Cut tea shoots are sucked from between a pair of blades into a hose. This part leads them there, at ten machines a year.

Take the point where the blades meet as datum; y points back, z up.
- The blades sweep under the inlet, up to z = 2.8. Shoots need a clear way at least 30 mm wide, without edges to catch on.
- A head plate stands in front, its back face at y = -21, with M4 threads at x = ±25, z = 34 and 235.
- A slide ends above at z = 343.
- The hose has a 38 mm bore and an elastic push-on cuff 30 mm long, 36 mm inside and 48 mm outside, held by a clip. It leaves backwards and must stay 260 mm or more above the blades, clear of the crop.
- Allow for 20 N of hose pull and 0.9 kPa of suction.
- Wet leaf, sap and sun; the part moves constantly, so keep it light.

A smooth bend, a spigot and mounting ears in one light piece suit printing in PA12 powder, which needs no tool and no supports inside the bore.

The bore is 34 mm from end to end, with 2 mm walls. The mouth is at z = 4, just 1.2 mm over the upper blade, so the air that streams in round the shoot takes it right at the cut. The tube rises straight to z = 245, then turns back on a 45 mm radius to an outlet at z = 290. Even with a cuff of 48 mm outside, the hose's underside starts at 266 mm, and its top stays clear of the slide.

The 34 mm bore plus two walls makes 38 mm, the hose's bore and 2 mm over the cuff's, so the last 30 mm of plain tube is the spigot, and the cuff is stretched over it. A collar of 44 mm stops the cuff.

Two ears, 62 mm wide and 5 mm thick, carry it 201 mm apart. The hose's 20 N then pulls the upper one with 20 x 256 / 201 = 25 N.

The lower ear's round 4.5 mm holes set the mouth's height; the upper ear has upright slots, 4.5 mm wide and 6 mm long. Powder prints stray by about 0.3%, which is 0.6 mm over 201 mm, and round 4.5 mm holes on M4 screws in both ears would take up only 0.5 mm. With the slots it is 0.25 + 1 = 1.25 mm either way.

CAD program (FreeCAD, mm):

```python
"""Picking tube."""

import FreeCAD as App
import Part
from FreeCAD import Vector

BACK = Vector(0, 1, 0)
CLEAR = {3: 3.4, 4: 4.5, 5: 5.5, 6: 6.6, 8: 9, 10: 11}
HEAD_BACK = 21
MOUTH_D, PIPE_WALL, MOUTH_Z, ELBOW_Z, ELBOW_R, SPIGOT_L = 34, 2, 4, 245, 45, 35  # the riser keeps the hose 260 and more over the blades
PIPE_EARS_Z, PIPE_EAR, PIPE_BOLTS, PIPE_SLOT = (34, 235), (62, 5, 14), 25, 6  # the upper ear's slots take up the print's error in length
HOSE_D = 44
CUFF = (36, 48, 30)


def slab(xs, ys, zs):
    return Part.makeBox(xs[1] - xs[0], ys[1] - ys[0], zs[1] - zs[0], Vector(xs[0], ys[0], zs[0]))


def both(half):
    return (-half, half)


PIPE_SCREWS = [(x, z) for x in both(PIPE_BOLTS) for z in PIPE_EARS_Z]
SPIGOT_Z = ELBOW_Z + ELBOW_R


def pipe(r):
    """A solid rod of radius r along the riser, the elbow and the spigot."""
    riser = Part.makeCylinder(r, ELBOW_Z - MOUTH_Z, Vector(0, 0, MOUTH_Z))
    section = Part.Face(Part.Wire(Part.makeCircle(r, Vector(0, 0, ELBOW_Z))))
    elbow = section.revolve(Vector(0, ELBOW_R, ELBOW_Z), Vector(-1, 0, 0), 90)
    spigot = Part.makeCylinder(r, SPIGOT_L, Vector(0, ELBOW_R, SPIGOT_Z), BACK)
    return riser.multiFuse([elbow, spigot]).removeSplitter()


def upright_slot(x, z, length, d, depth):
    """A slot through an ear, its length along z."""
    r, h, y = d / 2, (length - d) / 2, -HEAD_BACK
    a, b = Vector(x - r, y, z - h), Vector(x + r, y, z - h)
    c, e = Vector(x + r, y, z + h), Vector(x - r, y, z + h)
    outline = Part.Wire([
        Part.Arc(a, Vector(x, y, z - h - r), b).toShape(),
        Part.LineSegment(b, c).toShape(),
        Part.Arc(c, Vector(x, y, z + h + r), e).toShape(),
        Part.LineSegment(e, a).toShape(),
    ])
    return Part.Face(outline).extrude(BACK * depth)


def make_picking_tube():
    wide, thick, high = PIPE_EAR
    added = []
    for z in PIPE_EARS_Z:
        added.append(slab(both(wide / 2), (-HEAD_BACK, thick - HEAD_BACK), (z - high / 2, z + high / 2)))
        added.append(slab(both(9), (-HEAD_BACK, -8), (z - high / 2, z + high / 2)))
    added.append(Part.makeCylinder(HOSE_D / 2, SPIGOT_L - CUFF[2] - 1,
                                   Vector(0, ELBOW_R + 1, SPIGOT_Z), BACK))  # the hose's stop
    tube = pipe(MOUTH_D / 2 + PIPE_WALL).multiFuse(added).removeSplitter()
    tube = tube.cut(pipe(MOUTH_D / 2))
    for x, z in PIPE_SCREWS[::2]:  # in the lower ear
        tube = tube.cut(Part.makeCylinder(CLEAR[4] / 2, thick, Vector(x, -HEAD_BACK, z), BACK))
    for x, z in PIPE_SCREWS[1::2]:  # in the upper ear
        tube = tube.cut(upright_slot(x, z, PIPE_SLOT, CLEAR[4], thick))
    return tube.removeSplitter()


result = make_picking_tube()
Part.show(result)
```
